A robotic mower's drive wheel has an open outer side, with ribs and three screws that must be hidden and kept clear of grass. Design the cover. Heights are from the inner face of the wheel's web, outward along the axle.

- The web is 4 mm thick. It has three openings, 120° apart, from radius 67 to 72.1 mm and 10.6 mm wide.
- The ribs reach 26 mm high, and stand 15° or more from the middle of each opening.
- The rim ends at 36.5 mm, with an inner radius of 82 mm. The rubber tread lies flush with its end from radius 85 to 86.9 mm, and rises above it from there.
- A trim ring, radius 79 to 86.5 mm, lies on the cover at 38.3 mm. Its three pegs, 2.8 × 11.2 mm and 2.6 mm long, stand at radius 73.1 mm in line with the openings.
- It is fitted by hand, without tools, and must stay on over bumps.
- Sun, rain, wet grass.
- 120,000 a year.

The cover has to hold by the web's three openings, so it is a dished disc with three long hooks, moulded in ASA for the sun.

Its edge sits on the end of the rim and the rubber flush with it, and stops 0.3 mm short of where the tread rises. A shallow spigot, 0.3 mm clear of the rim, centres it. The dish comes down to 29.8 mm, which leaves 3.8 mm over the ribs.

Each hook is about 35 mm long and 2.3 mm thick at its root. Its catch grips 0.6 mm behind the web. Bending it that far strains the root by 1.5 × 2.3 × 0.6 / 35² = 0.17%, which ASA bears easily. The catch is square, so a pull doesn't release it; it must be pressed back from behind the web.

A window of 3 × 11.4 mm above each hook lets the mould reach through and form the catch without a slide. The trim ring's pegs then fill these windows.

The model, in FreeCAD:

```python
"""Wheel cap. Z runs outward along the axle from the mower's middle; the inner face of the wheel's web is at HUB_FACE, 166."""

import math
import FreeCAD as App
import Part
from FreeCAD import Vector

DEEP_DRAFT = 0.6
RIM_R = 85.5
WHEEL_OUT = 203
RING_TABS = 3
RING_R = (79, 86.5)
HOOK_R = 71
HUB_FACE = 166


def slope(degrees):
    return math.tan(math.radians(degrees))


def prism(points, direction):
    """A closed polygon through the points, extruded along direction."""
    return Part.Face(Part.makePolygon(points + points[:1])).extrude(direction)


def turned(profile):
    """A solid of revolution about the Z axis, from its (radius, z) profile."""
    points = [Vector(r, 0, z) for r, z in profile]
    return Part.Face(Part.makePolygon(points + points[:1])).revolve(Vector(0, 0, 0), Vector(0, 0, 1), 360)


def around(shape):
    """Copies of a shape drawn about the origin, set out on the hooks' circle with x pointing outward."""
    shape = shape.translated(Vector(HOOK_R, 0, 0))
    return [shape.rotated(Vector(0, 0, 0), Vector(0, 0, 1), 90 + k * 360 / RING_TABS) for k in range(RING_TABS)]


z = WHEEL_OUT - 0.5
face = [(0, z + 2), (31.5, z + 1.5), (31.7, z + 0.8), (32.7, z + 0.8), (32.9, z + 1.4), (34, z + 1.3), (41, z - 4.5), (53, z - 4.5), (66, z - 0.7), (78, z + 1.8), (RING_R[1], z + 1.8)]
hook = [(-1.7, z - 1), (-1.0, HUB_FACE - 3.5), (0.6, HUB_FACE - 3.5), (1.7, HUB_FACE - 0.8), (1.7, HUB_FACE), (1, HUB_FACE), (0.6, z - 1)]
cap = turned([*face, (RING_R[1] + 0.1, z), (RIM_R - 3.8, z), (RIM_R - 4, z - 3), (RIM_R - 5.5, z - 3), (RIM_R - 5.7, z - 0.4), (78.2, z - 0.4), (66.5, z - 2.9), (53.3, z - 6.7), (40.2, z - 6.7), (33.2, z - 1), (0, z - 0.3)])

# three hooks, each under a window that a peg of the trim ring fills
tip = HUB_FACE - 4
half = 5 - (z - tip) * slope(DEEP_DRAFT)
sides = prism([Vector(-10, -5, z), Vector(-10, 5, z), Vector(-10, half, tip), Vector(-10, -half, tip)], Vector(20, 0, 0))
hook_solid = prism([Vector(x, -6, h) for x, h in hook], Vector(0, 12, 0)).common(sides)

window = Part.makeBox(3, 11.4, 8, Vector(0.6, -5.7, z - 5))
window = window.makeFillet(0.4, [e for e in window.Edges if e.BoundBox.ZLength > 7])

cap = cap.multiFuse(around(hook_solid)).removeSplitter()
cap = cap.cut(around(window)).removeSplitter()

result = cap
Part.show(result)
```
